A camera head's turning base hangs from the outer rings of two bearings on a fixed post, and this part holds those rings in the base. On the turning axis, the base has a recess 86 mm across and 3.4 mm deep below its top face. The rings are 62 mm in outside diameter and stand 0.4 mm above the recess's floor. A hub of 44 mm stands still inside, with the inner rings, which reach 46.3 mm in diameter. A flat sensor lies on the base's top face and crosses the recess, and opposite it the foot of a worm drive covers the recess from 30 mm off the axis outward, so nothing may stand above that face. The hanging weight is about 17 kg, and a push on the head adds a moment of 67 Nm. The space is greased and sealed, and one is needed for each of 30 robots a year.

The clamp must press on the rings and never on the recess's floor. It is 3 mm thick: lying on rings that stand 0.4 mm proud in a 3.4 mm recess, it comes flush with the top face, with a gap beneath it for the screws to pull on. In 6061-T6 that gap does not stay open: the screws pull 6 mm outside the rings and dish the clamp, and at about 500 N each its rim rests on the floor. So the clamp is of C45 steel, three times as stiff: with the screws tightened to 0.6 Nm, or about 1000 N each, the rim dips some 0.3 mm. Each of the two bearings may be up to 0.12 mm narrower than its nominal width, which can leave only 0.16 mm of the gap, less than the rim dips. So the recess must be cut 3.8 mm deep instead of 3.4 mm, which the base's designer is asked to do. At least 0.56 mm is then open and the rim stays clear, while the clamp, which lies on the rings, comes no higher. The screws, 8 mm long, still reach 4.2 mm into the base.

Nothing may stand above the top face, so four countersunk M3 screws sit on a 74 mm circle, outside the rings. The push may come from any side. If the whole 67 Nm acts along a diagonal, one screw 74 mm from its opposite takes about 905 N. With the weight that is some 188 MPa in an M3.

The 55 mm bore covers the outer 3.5 mm of the rings and clears the hub by 5.5 mm. The outside is 85.4 mm, loose in the recess, since the clamp locates nothing sideways. The flat ring, of C45 steel, is laser cut, then drilled and countersunk in a jig. In the greased and sealed space it needs no coating. The flat sensor feels a magnet that passes above it, so the steel beneath does not shield it.

CAD program (FreeCAD, mm):

```python
"""Bearing clamp."""

import math

import FreeCAD as App
import Part
from FreeCAD import Vector

CLEARANCE = {3: 3.4, 4: 4.5, 5: 5.5, 6: 6.6, 8: 9}
CLAMP_D = 86  # the base's recess, 3.4 deep, which must become 3.8
CLAMP_T = 3  # C45 steel: in aluminium the screws dish it until its rim rests on the recess's floor
CLAMP_CIRCLE = 74


def polar(r, degrees):
    return r * math.cos(math.radians(degrees)), r * math.sin(math.radians(degrees))


def bolt_circle(d, count, z=0.0, start=0.0):
    return [Vector(*polar(d / 2, start + 360 * i / count), z) for i in range(count)]


def drill(shape, d, depth, spots):
    return shape.cut([Part.makeCylinder(d / 2, depth, p - Vector(0, 0, depth)) for p in spots])


def countersink(shape, d, spots):
    height = 0.62 * d
    return shape.cut([Part.makeCone(0.5 * d, 1.12 * d, height, p - Vector(0, 0, height)) for p in spots])


bottom = Vector(0, 0, -CLAMP_T)
part = Part.makeCylinder(CLAMP_D / 2 - 0.3, CLAMP_T, bottom)
part = part.cut(Part.makeCylinder(27.5, CLAMP_T, bottom))
part = drill(part, CLEARANCE[3], CLAMP_T, bolt_circle(CLAMP_CIRCLE, 4, start=45))
part = countersink(part, 3, bolt_circle(CLAMP_CIRCLE, 4, start=45))

result = part.removeSplitter()
Part.show(result)
```
